A concealed fan coil has a steel frame, 1,140 mm wide and 610 high, whose front is closed by two covers. This is the upper one; the lower comes off for service. Datum: the frame's lower left front corner, x right, z up.

- The frame's flanges support it from behind, 0.8 mm behind the case's front plane.
- The lower cover fills x 0–1,056, z 0–196, and must lift off freely.
- Right of that cover, the frame stays bare up to z = 222.
- Fixing points for 4.2 mm screws: x 7 and 1,133 at z 378 and 590; x 570 at z 599; x 100, 357, 723 and 980 at z 232.
- Fan pressure of up to 100 Pa acts from behind above z = 250.
- Damp indoor air; 4,000 a year.

The frame already has flanges behind every edge that needs support, so this cover can be a flat sheet with no bends. I use 0.8 mm galvanised DX51D, which fills the space in front of the flanges exactly. Laser cutting gives the outline and holes in one pass and needs no tool.

The outline is a rectangle with its lower right corner cut away to z = 222, where the frame stays bare. A 0.6 mm seam separates it from the lower cover, so that cover lifts off without rubbing.

Nine 4.8 mm holes give the screws 0.3 mm of play all round. The pressure pushes with 100 Pa x 1.14 x 0.36 m = 41 N, or about 5 N a screw if shared evenly.

The model, in CadQuery:

```python
"""Upper panel."""

import cadquery as cq

W = 1140
H = 610
SKIN = 0.8
CLEAR = 4.8
LOWER_W, LOWER_H, SEAM = 1056, 196, 0.6  # lower front panel
POST_H = 222

# Screw places in x and z
EDGE_SCREWS = [(x, z) for x in (7, W - 7) for z in (378, 590)]
CENTRE_SCREW = [(W / 2, H - 11)]
ROW_SCREWS = [(x, 232) for x in (100, 357, 723, 980)]


result = (
    cq.Workplane("XZ", origin=(0, SKIN, 0))
    .polyline(
        [
            (0, LOWER_H + SEAM),
            (LOWER_W + SEAM, LOWER_H + SEAM),
            (LOWER_W + SEAM, POST_H),
            (W, POST_H),
            (W, H),
            (0, H),
        ]
    )
    .close()
    .pushPoints(EDGE_SCREWS + CENTRE_SCREW + ROW_SCREWS)
    .circle(CLEAR / 2)
    .extrude(SKIN)
)
```
